- Turns pilot air into the pull that opens a valve. Datum: the stem shoulder that it rests on, 16.5 mm across.
- Cylinder: 100 mm bore, floor at −1 mm, cover at 46.5 mm; stroke 25 mm. Air enters through a 2.5 mm hole in the wall, centred at 8.2 mm at rest.
- Stem: 12.95 mm journal up to 7.3 mm, then M12 x 1.25, ending at 20.5 mm. It carries a 24 x 2.5 mm washer and a nut 10.8 mm high, with 11 kN preload. The nut must not reach the cover, and a socket must turn it.
- To carry: an O-ring of 94 x 3.5 mm against the bore, one of 12.5 x 1.5 mm against the journal, a split guide ring (2.5 mm wide, 1.5 mm thick) and a magnet ring of 96 x 86 x 5 mm for sensors outside the cylinder.
- Air at 0.4 to 0.7 MPa, up to 5,320 N.
- Metal must not rub the bore in 2 million cycles. 2,000 a year.

Three rings have to share one rim and run true to the hub, so the piston is turned from a slug of 6061-T6, with rim, seal grooves and bore in one chucking.

- It is 20.5 mm thick: at full stroke its top lies at 45.5 mm, 1 mm under the cover.
- The lowest 9 mm is cut back to 97 mm, so air from the wall hole spreads all round. The seal groove starts above the hole, at 10.5 mm.
- That groove, 94.1 mm across, squeezes the 3.5 mm cord by 16%.
- The guide ring stands at 99.9 mm, outside the 99.6 mm metal, and touches the bore first.
- The magnet sits in the cut-back part, within 97 mm.
- A 36 mm recess over the 6 mm hub sinks washer and nut to 19.3 mm and leaves room for a socket. The dish round it saves mass.
- The stem's O-ring lies in an open corner of the hub, which the washer closes; its squeeze is 22%.

The model, in build123d:

```python
"""Piston."""

from build123d import *

EDGE = 0.5  # usual chamfer
CYLINDER_D = 100
PISTON_D, PISTON_T, RELIEF_D, RELIEF_L = CYLINDER_D - 0.4, 20.5, CYLINDER_D - 3, 9
HUB_BORE, HUB_T, HUB_EDGE, RECESS_D, DISH_D, DISH_Z = 13, 6, 0.3, 36, 82, 12
PISTON_GROOVE_D = 94.1
PISTON_GROOVE_W = 4.7
PISTON_GROOVE_Z = 10.5
WEAR_GROOVE_D = 96.9
WEAR_GROOVE_W = 2.65
WEAR_GROOVE_Z = 16.5
MAGNET_BORE = 86
MAGNET_GROOVE_W = 5.2
MAGNET_GROOVE_Z = 3
STEM_GROOVE_D = 15.3
STEM_GROOVE_W = 2.1
GLAND_LEAD = 0.3


def half_section(*corners):
    """What a turned piece is revolved from: corners are (diameter, z)."""
    with BuildSketch(Plane.XZ) as section:
        with BuildLine():
            Polyline([(d / 2, z) for d, z in corners], close=True)
        make_face()
    return section.sketch


def band(inner, outer, z, width):
    """The half section of a plain ring or groove."""
    return half_section((inner, z), (outer, z), (outer, z + width), (inner, z + width))


def rims(builder, *places):
    """The circular edges at (diameter, z)."""
    return [e for e in builder.edges().filter_by(GeomType.CIRCLE)
            if any(abs(2 * e.radius - d) + (e.arc_center - Vector(0, 0, z)).length < 1e-3 for d, z in places)]


with BuildPart() as piston:
    revolve(half_section((HUB_BORE, 0), (RELIEF_D, 0), (RELIEF_D, RELIEF_L), (PISTON_D, RELIEF_L), (PISTON_D, PISTON_T),
                         (DISH_D, PISTON_T), (DISH_D, DISH_Z), (RECESS_D, DISH_Z), (RECESS_D, HUB_T), (HUB_BORE, HUB_T)), Axis.Z)
    chamfer(rims(piston, (RELIEF_D, 0), (PISTON_D, RELIEF_L), (PISTON_D, PISTON_T), (DISH_D, PISTON_T)), EDGE)
    chamfer(rims(piston, (HUB_BORE, 0)), HUB_EDGE)
    revolve(band(MAGNET_BORE, RELIEF_D, MAGNET_GROOVE_Z, MAGNET_GROOVE_W), Axis.Z, mode=Mode.SUBTRACT)
    revolve(band(PISTON_GROOVE_D, PISTON_D, PISTON_GROOVE_Z, PISTON_GROOVE_W), Axis.Z, mode=Mode.SUBTRACT)
    revolve(band(WEAR_GROOVE_D, PISTON_D, WEAR_GROOVE_Z, WEAR_GROOVE_W), Axis.Z, mode=Mode.SUBTRACT)
    revolve(band(0, STEM_GROOVE_D, HUB_T - STEM_GROOVE_W, STEM_GROOVE_W), Axis.Z, mode=Mode.SUBTRACT)
    chamfer(rims(piston, (STEM_GROOVE_D, HUB_T)), GLAND_LEAD)

result = piston.part
```
